Two small spur drives in each robot need a closed, greased case, which makes 800 a year. The case sits on a 9 mm aluminium motor plate. Datum is the plate's face at the pinion axis; heights go up from the face, in mm.

The pinion is 19.2 across its tips, and its end screw reaches 16.3 high. The wheel's axis is 22 from the pinion's. The wheel is 28 across the tips, its teeth reach 10.5 and its hub 11.4. Its 8 mm shaft runs on out through the case.

One shaft bearing is in the plate. The case must hold the other, 8 × 16 × 4, just above the hub, and an 8 × 12 × 3 lip seal. A 16 mm coupling starts on the shaft at height 20. The plate can be drilled and tapped. At peak the pinion carries 1.6 N m.

The case locates a bearing, so its seat has to match the one in the plate. It is milled from 6061-T6 flat bar, with the bearing seat and dowel holes cut in one holding.

The shape is a 32 mm wide slot form, 54 mm long and 19 mm high, which leaves 1 mm to the coupling. The wheel's pocket is 29 mm across and leaves 1.5 mm of wall at the sides. The pinion's pocket is 20 mm across and 17 mm deep, so the end screw clears by 0.7 mm under a 2 mm roof.

Tooth load is 1.6 / 0.0088 = 182 N, and this bearing takes about half, so thin walls will do. The bearing seats from inside and the seal from outside, on one axis.

Three M3 screws run through the full height round the pinion, where the wheel leaves room. Two 3 mm dowel holes beside them fix the position. The tightest walls, at the screws, are 1.3 mm.

The model, in CadQuery:

```python
"""Gear case, open side down. z = 0 is the motor side of the 9 mm plate, so every z here is 9 more than the height above the plate's face."""

import math
import cadquery as cq

LEAD_IN = 0.5
GRIP = 0.02  # interference of a press fit
CLEARANCE = 3.4  # M3


def polar(radius, angle):
    return radius * math.cos(math.radians(angle)), radius * math.sin(math.radians(angle))


MODULE, MOTOR_PINION_TEETH, SHAFT_WHEEL_TEETH = 0.8, 22, 33
WHEEL_TIP_D = MODULE * (SHAFT_WHEEL_TEETH + 2)
BRACKET_PLATE = 9
BEARING_D, BEARING_WIDTH = 16, 4
BEARING_SEAT = BEARING_D - GRIP / 2  # M6
SEAL_D = 12
WHEEL_X = MODULE * (MOTOR_PINION_TEETH + SHAFT_WHEEL_TEETH) / 2
CASE_WIDTH, CASE_ROOF, CASE_TOP, PINION_ROOM = 32, 20.5, 28, 20
CASE_SCREWS = [polar(13, angle) for angle in (75, 180, -75)]
CASE_PINS = [polar(13, angle) for angle in (128, -128)]

plate_face = cq.Workplane("XY", origin=(0, 0, BRACKET_PLATE))

case = (
    plate_face.center(WHEEL_X / 2, 0)
    .slot2D(WHEEL_X + CASE_WIDTH, CASE_WIDTH)
    .extrude(CASE_TOP - BRACKET_PLATE)
)

# wheel room
case = case.cut(
    plate_face.moveTo(WHEEL_X, 0).circle((WHEEL_TIP_D + 1) / 2).extrude(CASE_ROOF - BRACKET_PLATE)
)

# pinion room
case = case.cut(plate_face.circle(PINION_ROOM / 2).extrude(CASE_TOP - 2 - BRACKET_PLATE))

# bearing seat
case = case.cut(
    cq.Workplane("XY", origin=(WHEEL_X, 0, CASE_ROOF)).circle(BEARING_SEAT / 2).extrude(BEARING_WIDTH)
)

# seal seat
case = case.cut(
    cq.Workplane("XY", origin=(WHEEL_X, 0, CASE_TOP))
    .circle(SEAL_D / 2)
    .extrude(CASE_ROOF + BEARING_WIDTH - 0.5 - CASE_TOP)
)

# lead-ins of the two seats
for z in (CASE_ROOF, CASE_TOP):
    case = case.edges(cq.selectors.NearestToPointSelector((WHEEL_X, 0, z))).chamfer(LEAD_IN)

# M3 clearance holes
case = case.cut(
    plate_face.pushPoints(CASE_SCREWS).circle(CLEARANCE / 2).extrude(CASE_TOP - BRACKET_PLATE)
)

# dowel holes
case = case.cut(plate_face.pushPoints(CASE_PINS).circle(3 / 2).extrude(5))

result = case
```
